The control box of a rail cart draws out forward on two telescopic slides. This part carries one slide's fixed half. Lengths run back from the box's face, widths out from its centre line.

- Two posts, 40 square, hang from the deck with their inner faces at 360. They stand at 0 to 40 and 290 to 330. The part is joined to both.
- The slide is 40 high, with its back at 340 and M5 threads at 82, 167 and 252.
- Between slide and part go packs of 2 to 8, nominally 5, which set both slides parallel. The packs are 30 wide, and the remainder lies under the screws' heads on the far side.
- The box weighs up to 60 kg, has its centre at 175, and travels 380.
- 120 a year.

Flat bar fits this directly: 40 x 15 x 350 of S235, sawn to length. The 15 fills the space between the posts and the nominal pack, and 40 matches the slide.

The load is worst with the box drawn out. Its centre then lies 372 ahead of the middle screw, so half its weight gives 294 N x 372 = 109 N m. On edge the bar has 15 x 40² / 6 = 4000 mm³, which makes 27 MPa.

The three holes are 6.0 for M5 screws, so the slide can be moved a little before it is tightened. They fall between the posts, where screw heads and packs have room. They are drilled after welding, by one jig over both sides of the opening, because the posts won't stand exactly where drawn.

The model, in build123d:

```python
"""Runner."""

from build123d import *

CLEAR = {3: 3.4, 4: 4.5, 5: 5.5, 6: 6.6, 8: 9, 10: 11, 12: 14}  # clearance holes
SHEET_T = 2
BOX_D = 350
RUNNER_H, RUNNER_T = 40, 15
RUNNER_SCREWS = (80, 165, 250)


def both_sides(half):
    """An outline that is symmetric about x = 0, from its right half."""
    return [*half, *((-x, *rest) for x, *rest in reversed(half))]


def outline(points):
    """A closed outline through (x, y) or (x, y, corner radius)."""
    with BuildSketch() as sketch:
        with BuildLine():
            Polyline(*(p[:2] for p in points), close=True)
        make_face()
        for x, y, r in (p for p in points if len(p) > 2):
            fillet(sketch.vertices().sort_by_distance((x, y, 0))[0], r)
    face = sketch.sketch.face()
    return face if face.normal_at().Z > 0 else -face


def disc(d, z0, z1, at=((0, 0),), mode=Mode.ADD):
    with Locations(*((x, y, (z0 + z1) / 2) for x, y in at)):
        Cylinder(d / 2, abs(z1 - z0), mode=mode)


def holes(d, z0, z1, at=((0, 0),)):
    disc(d, z0, z1, at, Mode.SUBTRACT)


def block(length, width, z0, z1, at=((0, 0),), r=0, mode=Mode.ADD):
    faces = [Pos(x, y, z0) * outline([(*p, r) if r else p for p in both_sides([(length / 2, -width / 2), (length / 2, width / 2)])]) for x, y in at]
    extrude(faces, z1 - z0, dir=(0, 0, 1), mode=mode)


with BuildPart() as p:
    block(BOX_D, RUNNER_H, 0, RUNNER_T, [(BOX_D / 2, 0)])
    holes(CLEAR[5] + 0.5, 0, RUNNER_T, [(SHEET_T + x, 0) for x in RUNNER_SCREWS])

result = p.part
```
